A V-shaped lower suspension arm has to carry the foot of its damper between its two legs. Seen from above, with the outer ball joint's centre as datum, the legs are 22 mm tubes that spread 28° to each side of the arm's centre line, each axis set 3 mm outward from a line through the ball; the damper's bracket stands on the centre line 74 mm from the ball, with a foot 26 mm along the arm and 36.5 mm across, its two ears 33.5 mm apart at mid-thickness, and its pin 23 mm up. A laden bump presses down with 4.1 kN and outward with 2.5 kN; two arms a vehicle make 100 pieces a year.

A flat plate across the tops of both legs is the shortest bridge. At 74 mm from the ball the legs' crowns are about 85 mm apart, and the load enters at the bracket's ears, so each side bends with 2050 N × 26 mm = 53 N·m.

A strip 44 mm long and 6 mm thick has 264 mm³, which gives about 200 MPa before any help from the welds. The outward force acts 26 mm above mid-thickness and adds about 65 MPa of shear from twist. That calls for S355. At 4 mm it would see 450 MPa and yield.

The outline follows the legs: about 69 mm wide at 52 mm from the ball and 116 mm at 96 mm. Its slanted edges pass the tubes' crowns by about 3 mm, which leaves a groove for the weld. Corners are rounded to 3 mm, and the shape is laser cut without bends.

The part in build123d (millimetres):

```python
"""Gusset. y runs from the ball along the arm's centre line; z = 0 is the underside, on the legs' crowns, 11 mm above the ball's centre."""

import math
from build123d import *

LEG_ANGLE = 28
LEG_OFFSET = 3
GUSSET_AT, GUSSET_L, GUSSET_T = 74, 44, 6


def outline(points, plane=Plane.XY):
    """A closed sketch through (x, y) or (x, y, corner radius)."""
    points = list(points)
    if sum(a[0] * b[1] - b[0] * a[1] for a, b in zip(points, points[1:] + points[:1])) < 0:
        points.reverse()
    with BuildSketch(plane, mode=Mode.PRIVATE) as sketch:
        Polygon(*[p[:2] for p in points], align=None)
        for x, y, radius in (p for p in points if len(p) == 3):
            fillet(sketch.vertices().sort_by_distance((x, y, 0))[0], radius)
    return sketch.sketch


def both_sides(half):
    """An outline from its right half."""
    return [*half, *[(-x, *rest) for x, *rest in reversed(half)]]


def prism(points, low, high, plane=Plane.XY, mode=Mode.ADD):
    extrude(outline(points, plane.offset(low)), high - low, dir=plane.z_dir, mode=mode)


ends = (GUSSET_AT - GUSSET_L / 2, GUSSET_AT + GUSSET_L / 2)
with BuildPart() as gusset:
    prism(both_sides([(y * math.tan(math.radians(LEG_ANGLE)) + LEG_OFFSET + 4, y, 3) for y in ends]), 0, GUSSET_T)

result = gusset.part
```
